In this planetary gearbox the ring gear stands still and is also the middle of the casing. We build 5,000 a year and have no tooth grinder.

Three planets run inside it: 36 teeth, module 0.8, 20°, profile shift -0.3, root diameter 26.3 mm, on a 19.2 mm orbit round a 12-tooth sun. Taking the output-end face as 0, their teeth lie from 3.5 to 21.5 mm. Aluminium casings, 86 mm outside, close both ends, at 0 and 25 mm, each with a 69 mm spigot 2.5 mm long. Four M5 screws on the centre lines run through from one casing to the other on a 77 mm circle. Three 5 mm m6 dowels share that circle at 45, 135 and 225° and reach into both casings.

The teeth put in 126 N m at peak, and the motor's casing adds 18 N m on the way to the output end. Play at each mesh may be about 0.06 mm.

The orbit fixes the tooth count: 12 + 2 x 36 = 84. The teeth must share their axis with both casings and carry screws in the same wall, so the ring is turned from 42CrMo4 and the teeth are broached straight through. The 69 mm registers at the ends are just wider than the 68.7 mm tooth roots, so the broach cuts only the 18 mm between them.

The teeth are thinned by 0.03 mm, this gear's half of the allowed play. Their tips are shortened to 0.8 module, which leaves 0.36 mm over the planets' roots. The registers are 3.5 mm deep, so the 2.5 mm spigots stop 1 mm from the planets.

The outside is 86 mm, flush with the casings. That leaves 1.4 mm between the tooth roots and the 5.5 mm screw holes. The dowels press into 4.99 mm holes. They are not evenly spaced, so if they take all 144 N m, the two opposite ones carry 1.48 kN each and the third 0.94 kN.

The part in CadQuery (millimetres):

```python
"""Ring gear."""

from math import acos, cos, degrees, pi, radians, sin, tan
import cadquery as cq

DOWEL_FIT = 0.01
CLEAR = {3: 3.4, 4: 4.5, 5: 5.5, 6: 6.6, 8: 9}
RING_L = 25
BARREL_D = 86
CASE_PCD = 77
DOWEL_D = 5
DOWEL_ANGLES = (45, 135, 225)
CASE_SPIGOT_D = 69
RING_REGISTER = 3.5
MODULE = 0.8
RING_Z = 84
SHIFT = 0.3
BACKLASH = 0.03


def polar(r, angle):
    return r * cos(radians(angle)), r * sin(radians(angle))


DOWELS = [polar(CASE_PCD / 2, a) for a in DOWEL_ANGLES]


def gear_outline(module, teeth, shift=0, backlash=BACKLASH, tip=1, root=1.25, turn=0):
    """Involute teeth of 20 degrees, the first on X."""
    pitch = module * teeth / 2
    base, outer, inner = pitch * cos(radians(20)), pitch + module * (tip + shift), pitch - module * (root - shift)

    def roll(r):
        a = acos(base / r)
        return tan(a) - a

    def half(r):
        return degrees((pi / 2 + 2 * shift * tan(radians(20))) / teeth - backlash / pitch / 2 + roll(pitch) - roll(r))

    radii = [inner + (outer - inner) * (k / 4) ** 1.5 for k in range(5)]
    step = 360 / teeth
    gear = cq.Workplane("XY").moveTo(*polar(inner, turn - half(inner)))
    for k in range(teeth):
        a = turn + k * step
        gear = (
            gear.spline([polar(r, a - half(r)) for r in radii[1:]], includeCurrent=True)
            .threePointArc(polar(outer, a), polar(outer, a + half(outer)))
            .spline([polar(r, a + half(r)) for r in radii[-2::-1]], includeCurrent=True)
            .threePointArc(polar(inner, a + step / 2), polar(inner, a + step - half(inner)))
        )
    return gear.close()


RING_TIP = 0.8  # shortened, to clear the planets' roots

ring_spaces = gear_outline(
    MODULE, RING_Z, -SHIFT, -BACKLASH, tip=1.25, root=RING_TIP, turn=180 / RING_Z
).extrude(RING_L)

register = cq.Workplane("XY").circle(CASE_SPIGOT_D / 2).extrude(RING_REGISTER)

ring = (
    cq.Workplane("XY")
    .circle(BARREL_D / 2)
    .circle(60 / 2)
    .extrude(RING_L)
    .cut(register)
    .cut(register.translate((0, 0, RING_L - RING_REGISTER)))
    .faces("<Z or >Z")
    .edges()
    .chamfer(0.3)
    .cut(ring_spaces)
)

result = (
    ring.faces(">Z")
    .workplane(origin=(0, 0, RING_L))
    .polarArray(CASE_PCD / 2, 0, 360, 4)
    .hole(CLEAR[5])
    .faces(">Z")
    .workplane(origin=(0, 0, RING_L))
    .pushPoints(DOWELS)
    .hole(DOWEL_D - DOWEL_FIT)
)
```
